The gap knob of a kitchen grain mill locks by dropping over a fixed pin on the cover. Design that pin.

Heights are from the cover's outer face. The cover is 1.2 mm steel sheet. At rest the knob's floor fills 2.0 to 3.4 mm; the user pulls it out by 2.5 mm to turn it. The floor's index holes are 3.65 mm wide at a radius of 13.5 mm. Two lugs hang 1.5 mm below the floor and must strike the pin at the ends of the scale, even while the knob is pulled.

A strong hand twists the locked knob with 2 N m. Behind the cover, gears turn 2.7 mm from its inner face. The pin is never removed, and the cover is already chromed when it goes in, so no welding. 20,000 a year.

Height is the first choice, because the pin must lock, release and still stop the lugs. At 4 mm it stands 0.6 mm through the floor at rest. With the knob pulled, the floor is at 4.5 mm and passes 0.5 mm above it, while the lugs hang to 3 mm and still meet its side.

A diameter of 3.5 mm leaves 0.15 mm of play in the index hole. The twist gives 2 N m / 13.5 mm = 148 N. At the floor's far side, 3.4 mm up, that bends the root with 503 N mm. The 2.5 mm tail alone would see 328 MPa, which cold-headed stainless 304 should bear. The tip is rounded by 0.4 mm to help the hole find it.

A 2.5 mm tail goes through the sheet and is riveted over to a head 3.8 mm across and 0.8 mm high, which leaves 1.9 mm to the gears. The step from pin to tail forms the shoulder on the cover.

CAD program (FreeCAD, mm):

```python
"""Locking pin."""

import FreeCAD as App
import Part
from FreeCAD import Vector

COVER_T = 1.2
PIN_D = 3.5
PIN_L = 4
PIN_TAIL = 2.5
PIN_HEAD = (3.8, 0.8)

pin = Part.makeCylinder(PIN_D / 2, PIN_L)
top_edges = [e for e in pin.Edges if e.BoundBox.ZMin > PIN_L / 2]
pin = pin.makeFillet(0.4, top_edges)
tail = Part.makeCylinder(PIN_TAIL / 2, COVER_T, Vector(0, 0, -COVER_T))
# riveted over inside the cover
head = Part.makeCylinder(
    PIN_HEAD[0] / 2, PIN_HEAD[1], Vector(0, 0, -COVER_T - PIN_HEAD[1])
)

result = pin.fuse([tail, head]).removeSplitter()
Part.show(result)
```
